To clamp a bare wire of 6 to 25 mm² in a power terminal, this part is drawn up by an M6 screw that bears on a copper strip, and squeezes the wire against the strip's back. It stands in a plastic well that measures 15.5 x 11.3 mm at its floor; above that floor, the strip, 8.2 mm wide and 2.5 mm thick, has its back at 10.5 mm, the screw's thread ends at 28 mm and its head starts at 30 mm, and the wire comes in through an opening 9 mm wide between 3 and 10.5 mm, in front of which a slot 6 mm wide, from 2.3 to 7.2 mm out from the screw's axis, goes 4.8 mm below the floor. The screw is tightened to 5 N·m and the wire must hold against 135 N, no wire may slip in behind the raised clamp, and 1.2 million are needed a year.

At 5 N·m an M6 screw pushes with about 5 / (0.2 x 0.006) = 4.2 kN, and the clamp must close that force within itself. It is folded from 3 mm DC01 in a progressive die, then carbonitrided so the thread survives repeated tightening, and zinc plated.

One 3 mm sheet gives only three turns of thread, so the roof is double and tapped through both layers. A tongue on the inner roof locks into a window in the far wall, which keeps the fold shut. There the wall carries 2,100 / (6.2 x 3) = 113 MPa on average; bending comes on top and is to be tested.

Inside it is 9.2 mm wide, to pass the strip, with 7.5 mm below it for the wire. The floor has room to rise 7.1 mm, to within 0.4 mm of the strip, but on a screw with a full shank under its head the roof would run out of thread after 28 - 22.25 = 5.75 mm, which leaves 1.75 mm. The seven strands of a 6 mm² wire can spread into one layer about 1 mm thick, and would then stay loose. The screw's designer is therefore asked for a neck 4.8 mm in diameter over the 2 mm under its head, so that the roof can rise past the thread's end and thin wires are gripped too. The neck passes the clamp's M6 thread, which is 4.92 mm wide inside, and is no thinner than the core of the screw's own thread. Fully raised, the roof's front is at 22.25 + 7.1 = 29.35 mm, 0.65 mm short of the head, and 6 - 1.35 = 4.65 turns still hold. The model below draws only the clamp; the neck belongs to the screw, which doesn't have it yet and must get it before the clamp is made, or a 6 mm² wire can stay loose.

An apron 5.6 mm wide hangs 4.5 mm below the floor and bars the entry as the clamp rises.

The model, in build123d:

```python
"""Cage. A lift clamp, folded with a double roof for the thread"""

from build123d import *

DRAFT = 0.5
PLAY = 0.3
WELL = 67
CAGE_W, CAGE_L, CAGE_T, CAGE_BEND, CAGE_ROOF, CAGE_FLAPS, CAGE_LAP = 15.2, 11, 3, 1.5, 81.7, (4.1, 5.6), 1.55
CAGE_TONGUE, CAGE_NOTCH, APRON_W, APRON_Y, APRON_L = (4.5, 6.6), (2, 5), 5.6, 7, 4.5
SCREW_D = 6
CUT = Mode.SUBTRACT
PLANES = {"x": Plane.YZ, "y": Plane.ZX, "z": Plane.XY}


def span(width, middle=0):
    return middle - width / 2, middle + width / 2


def drafted(sketch, ends, along, mode, angle):
    """Extrudes a sketch from ends[0] to ends[1]; it narrows by the draft angle on the way."""
    plane, depth = PLANES[along].offset(ends[0]), ends[1] - ends[0]
    solid = Solid.extrude(plane * sketch.face(), plane.z_dir * depth)
    sides = [f for f in solid.faces() if abs(f.normal_at().dot(plane.z_dir)) < 0.5]
    add(solid.draft(sides, plane, angle if depth > 0 else -angle) if angle else solid, mode=mode)


def pad(x, y, z, mode=Mode.ADD, along="z", r=0, angle=DRAFT):
    """A rectangular pad or pocket between three pairs of limits."""
    u, v, ends = {"x": (y, z, x), "y": (z, x, y), "z": (x, y, z)}[along]
    with BuildSketch(mode=Mode.PRIVATE) as outline:
        with Locations((sum(u) / 2, sum(v) / 2)):
            Rectangle(abs(u[1] - u[0]), abs(v[1] - v[0]))
        if r:
            fillet(outline.vertices(), r)
    drafted(outline.sketch, ends, along, mode, angle)


def boss(d, ends, mode=Mode.ADD, along="z", angle=DRAFT):
    """A round boss or hole at the present locations."""
    with BuildSketch(mode=Mode.PRIVATE) as outline:
        Circle(d / 2)
    drafted(outline.sketch, ends, along, mode, angle)


def folded(points, t, r, ends, along):
    """Sheet of thickness t along a centre line, with bends of inner radius r."""
    with BuildSketch(mode=Mode.PRIVATE) as section:
        with BuildLine():
            FilletPolyline(*points, radius=r + t / 2)
        trace(line_width=t)
    drafted(section.sketch, ends, along, Mode.ADD, 0)


side, floor, roof = (CAGE_W - CAGE_T) / 2, CAGE_T / 2, CAGE_ROOF - WELL + CAGE_T / 2
lap, apron = roof + CAGE_T + CAGE_LAP, APRON_Y - CAGE_T / 2
with BuildPart() as cage:
    folded([(roof, CAGE_FLAPS[0]), (roof, -side), (floor, -side), (floor, side), (lap, side), (lap, -CAGE_FLAPS[1])], CAGE_T, CAGE_BEND, span(CAGE_L), "y")
    # The inner roof's tongue locks under the edge of a window in the far wall
    pad((side - CAGE_T / 2, CAGE_W), span(CAGE_TONGUE[0] + PLAY), (roof - CAGE_T / 2 - 0.5, lap - CAGE_T / 2 - CAGE_BEND), CUT, angle=0)
    pad((0, CAGE_TONGUE[1]), span(CAGE_TONGUE[0]), span(CAGE_T, roof), angle=0)
    # An apron shuts the wire entry behind the floor as it rises
    pad(span(CAGE_W), (CAGE_NOTCH[0], CAGE_L), (0, CAGE_NOTCH[1]), CUT, angle=0)
    folded([(0, floor), (apron, floor), (apron, -APRON_L)], CAGE_T, CAGE_BEND, span(APRON_W), "x")
    boss(SCREW_D, (roof - CAGE_T, lap + CAGE_T), CUT, angle=0)

result = cage.part
```
